- Hangs the top of an upright cable-chain channel from a bracket on a moving mast.
- Datum: the channel's near edge and top end. The channel is of 2 mm sheet, and its flat flange lies against the hanger's front.
- Bracket side: four M6 threads, 28 and 98 mm sideways from that edge, 15 mm above and 30 mm below the channel's top end. The screws pass through 30 mm spacers behind the hanger.
- Behind the flange, a sensor box starts 23.5 mm in from the channel's near edge, and reaches past the hanger above and below.
- Weight of channel, chain and cables: about 150 N, centred some 90 mm from the middle of the screws. A second stay steadies the lower end.
- The mast brakes hard sideways, with up to 200 N on this joint.
- Annual need: 40.

This is a flat link between four screws and a sheet flange, so I laser-cut it from 5 mm S235 and weld it to the channel. It needs no fold, because the spacers already bring its front into the flange's plane.

It measures 138 x 90 mm. Sideways it reaches 21 mm over the flange, and it starts 50 mm below the channel's top end, which gives the weld two edges to run along: the flange's near edge and its top end. The hanger's own edge behind the flange stays unwelded, as the sensor box is only 2.5 mm away. At the far side 19 mm remain beyond the outer holes.

The 6.6 mm holes are 70 mm apart sideways and 45 mm in height. The weight's moment, 150 x 0.09 = 13.5 N m, loads each screw with about 80 N, plus 38 N of direct weight and 50 N in braking. That is little for M6. Corners have a 3 mm radius, and the part is painted after welding.

The model, in build123d:

```python
"""Channel hanger.

The origin is the middle of its back, 48 mm outside the channel's near edge and 5 mm below the channel's top end.
x points toward the channel, y up, and z to the front.
"""

from collections import namedtuple
from build123d import *

Size = namedtuple("Size", "x y z")
CLEARANCE = {3: 3.4, 4: 4.5, 5: 5.5, 6: 6.6, 8: 9, 10: 11, 12: 13.5, 16: 17.5}
HANGER = Size(138, 90, 5)
HANGER_HOLES = [(x, z) for x in (-50, 20) for z in (-25, 20)]
UP = Rot(0, 0, 0)


def at(x=0, y=0, z=0, facing=UP, spin=0):
    return Pos(x, y, z) * facing * Rot(0, 0, spin)


def holes(face, points, d, depth):
    """Holes from a face, against its normal."""
    with Locations(*[face * Pos(*p) for p in points]):
        Cylinder(d / 2, depth, align=(Align.CENTER, Align.CENTER, Align.MAX), mode=Mode.SUBTRACT)


size = HANGER
points = HANGER_HOLES
m = 6

with BuildPart() as plate:
    with BuildSketch():
        RectangleRounded(size.x, size.y, 3)
    extrude(amount=size.z)
    holes(at(z=size.z), points, CLEARANCE[m], size.z)

result = plate.part
```
